- Job: aim a small laser distance sensor out through the bumper of a pallet shuttle, 10° upward, so that its beam passes under the carried pallet. The angle must not depend on the fitter.
- The sensor is 12 mm wide, 32 high and 20 deep, and weighs 20 g. It has two M3 threads, 25.4 mm apart, in one side, 6 mm from the beam's axis.
- Its middle sits 14 mm behind the bumper's flat inner face.
- The bumper has two M4 threads, seen from inside the shuttle 20 mm to the right of the beam's axis, and 10 mm above and below the sensor's middle.
- A moving chain passes 36 mm behind the bumper. Its idler, 20 mm across, ends 17.5 mm behind the bumper. It moves up and down 22 mm to the side of the beam's axis, on the same side as the M4 threads.
- Yearly need: 600. Dry, dusty, with knocks.

The tilt is what matters here, and a hole pattern can set it more simply than an angled bend. The bracket is a square angle of 2 mm DC01, laser-cut, bent once at 90° and powder coated. The two M3 holes in its web lie on a line turned 10°, so the fitter has no angle to set. The play of the screws in their 3.4 mm holes still lets the sensor turn by about 0.9° either way, so as drawn the angle does depend on the fitter. Both holes must be countersunk to 6.7 mm, on the side away from the sensor, for M3 countersunk screws, which centre themselves. That takes 1.7 mm of the web's 2.

The foot lies flat on the bumper, with two M4 holes 14 mm from the web's outer face. Adding the sensor's 6 mm gives the required 20.

The web stands 22 mm off the bumper, 8 mm past the sensor's middle, which leaves 14 mm to the chain. The chain's idler comes nearer: it passes 4 mm beside the web, and over 2 mm beside the heads of the M3 screws. Both legs are 36 mm high, 2 mm more than the sensor at each end.

CAD program (build123d, mm):

```python
"""Range bracket.

Z = 0 is the bumper's inner face, and Y points up from the height of the sensor's middle.
X = 0 is the web's outer face, 6 mm from the beam's axis.
"""

from functools import cache
from math import acos, atan2, cos, dist, pi, radians, sin, tan
from typing import NamedTuple
from build123d import *

BOTH = (-1, 1)
UP = (0, 0, 1)
TAP_DRILL = {2.5: 2.05, 3: 2.5, 4: 3.3, 5: 4.2, 6: 5, 8: 6.8, 10: 8.5}
CLEARANCE = {2.5: 2.9, 3: 3.4, 4: 4.5, 5: 5.5, 6: 6.6, 8: 9, 10: 11}
EYE_PITCH = 25.4
RANGE_TILT = 10
RANGE_SIZE, RANGE_BACK = (12, 32, 20), 14   # the pallet distance sensor, and its middle behind the bumper
RANGE_SCREWS = [(14, 10 * k) for k in BOTH] # in its bracket's foot
GUARD_T = 2


def ring(circle, count=4, start=45, centre=(0, 0)):
    """Points on a bolt circle."""
    turns = [radians(start + 360 * k / count) for k in range(count)]
    return [(centre[0] + circle / 2 * cos(a), centre[1] + circle / 2 * sin(a)) for a in turns]


def corners(size, centre=(0, 0)):
    return [(centre[0] + i * size[0] / 2, centre[1] + j * size[1] / 2) for i in BOTH for j in BOTH]


def outline(points, radius=0):
    """A face through corner points; a third number rounds that corner, radius rounds the others."""
    face = Face(Wire.make_polygon([p[:2] for p in points]))
    face = face if face.normal_at().Z > 0 else -face
    for p in points:
        if r := (p[2] if len(p) > 2 else radius):
            face = face.fillet_2d(r, [face.vertices().sort_by_distance(p[:2])[0]])
    return face


def disc(d, centre=(0, 0)):
    return Face(Wire.make_circle(d / 2, Plane((*centre, 0))))


def window(size, centre=(0, 0), radius=3):
    a, b, c, d = corners(size, centre)
    return outline([a, c, d, b], radius)


def pierced(face, openings):
    return face.cut(*openings).face()


def wraps(circles):
    """For each circle of a belt: itself, the next, the direction in which the belt meets it, and the angle of wrap."""
    pairs = list(zip(circles, circles[1:] + circles[:1]))
    out = [atan2(b[1] - a[1], b[0] - a[0]) - acos((a[2] - b[2]) / dist(a[:2], b[:2])) for a, b in pairs]
    return [(a, b, came, (leaves - came) % (2 * pi) - 2 * pi * (a[2] < 0)) for (a, b), came, leaves in zip(pairs, out[-1:] + out, out)]


def on_circle(circle, angle):
    return circle[0] + circle[2] * cos(angle), circle[1] + circle[2] * sin(angle)


def wrapped(circles):
    """The face that a belt encloses round circles (x, y, r), taken anticlockwise; one with a negative radius presses on its back."""
    edges = []
    for a, b, came, wrap in wraps(circles):
        edges += [Edge.make_three_point_arc(*[on_circle(a, came + wrap * k / 2) for k in range(3)]), Edge.make_line(on_circle(a, came + wrap), on_circle(b, came + wrap))]
    return Face(Wire(edges))


def cut_bores(bores):
    """Takes the holes out of the part that is being built."""
    tools = []
    for b in bores:
        if b.run:
            tools.append(Solid.extrude(Pos(b.at) * Pos(Y=b.run / 2) * Rot(Z=90) * oval(b.run + b.d, b.d), Vector(b.along) * b.depth))
            continue
        r = b.d / 2
        mouth = [(b.step[0] / 2, 0), (b.step[0] / 2, b.step[1]), (r, b.step[1] + max(b.sink / 2 - r, 0))] if b.step else [(b.sink / 2, 0), (r, b.sink / 2 - r)] if b.sink else [(r, 0)]
        core = {"tap": TAP_DRILL.get(b.d, 0), "ream": round(b.d - 0.2, 1)}.get(b.kind, b.d) / 2
        tip = [(core, b.depth), (core, b.pilot), (0, b.pilot + core / tan(radians(59)))] if b.pilot else [(0, b.depth)]
        section = Face(Wire.make_polygon([(x, 0, z) for x, z in dict.fromkeys([(0, 0), *mouth, (r, b.depth), *tip])]))
        tools.append(Plane(b.at, z_dir=b.along) * Solid.revolve(section, 360, Axis.Z))
    add(tools, mode=Mode.SUBTRACT)


def oval(long, wide):
    return wrapped([(k * (long - wide) / 2, 0, wide / 2) for k in BOTH])


class Bend(NamedTuple):
    """A bend of one thickness' radius along a to b in the blank; the flange lies to its left and folds up."""
    a: tuple
    b: tuple
    angle: float


K_FACTOR = 0.38


def allowance(angle, t):
    return radians(angle) * (1 + K_FACTOR) * t


def deduction(angle, t):
    """How much shorter the blank is than the two outside legs of a bend."""
    return 4 * t * tan(radians(angle / 2)) - allowance(angle, t)


def folded(blank, t, bends):
    """Adds the blank, folded from its face on the right of the first bend, to the part that is being built."""
    frames = [Plane((*b.a, 0), Vector(b.b) - Vector(b.a), UP).location for b in bends]
    zones = [f * window((dist(b.a, b.b), allowance(b.angle, t)), (dist(b.a, b.b) / 2, 0), 0) for f, b in zip(frames, bends)]
    panels = (blank.cut(*zones)).faces()
    beside = lambda point: min(range(len(panels)), key=lambda k: panels[k].distance_to(point))
    lies, solids = {}, []
    for bend, frame_, zone in zip(bends, frames, zones):
        half = allowance(bend.angle, t) / 2
        hinge = Axis((0, -half, 2 * t), (1, 0, 0))
        swing = frame_ * Pos(0, -half, 2 * t) * Rot(X=bend.angle) * Pos(0, -half, -2 * t) * frame_.inverse()
        for strip in (blank & zone).faces():
            box = (frame_.inverse() * strip).bounding_box()
            root, flange = (beside((frame_ * Pos(box.center().X, k * (half + 0.1))).position) for k in BOTH)
            lies[flange] = lies.setdefault(root, Location()) * swing
            section = Face(Wire.make_polygon([(box.min.X, -half, 0), (box.max.X, -half, 0), (box.max.X, -half, t), (box.min.X, -half, t)]))
            solids.append(lies[root] * frame_ * Solid.revolve(section, bend.angle, hinge))
    add(solids + [place * Solid.extrude(panels[k], (0, 0, t)) for k, place in lies.items()])


def sheet(blank, t, bends, bores=()):
    with BuildPart() as part:
        folded(blank, t, bends)
        if bores:
            cut_bores(bores)
    return part.part


GUARD_BEND = deduction(90, GUARD_T) / 2
RANGE_HALF = RANGE_SIZE[1] / 2 + 2
RANGE_BENDS = [Bend((GUARD_BEND, -RANGE_HALF), (GUARD_BEND, RANGE_HALF), 90)]


def range_bracket_blank():
    """Its foot lies on the bumper; the two holes in its web set the sensor's tilt."""
    web = lambda run: 2 * GUARD_BEND - run
    tip, toe = web(RANGE_BACK + 8), RANGE_SCREWS[0][0] + 7
    holes = [*[disc(CLEARANCE[3], p) for p in ring(EYE_PITCH, 2, 90 + RANGE_TILT, (web(RANGE_BACK), 0))], *[disc(CLEARANCE[4], p) for p in RANGE_SCREWS]]
    return pierced(window((toe - tip, 2 * RANGE_HALF), ((toe + tip) / 2, 0), 2), holes)


@cache
def make_range_bracket():
    return sheet(range_bracket_blank(), GUARD_T, RANGE_BENDS)


result = make_range_bracket()
```
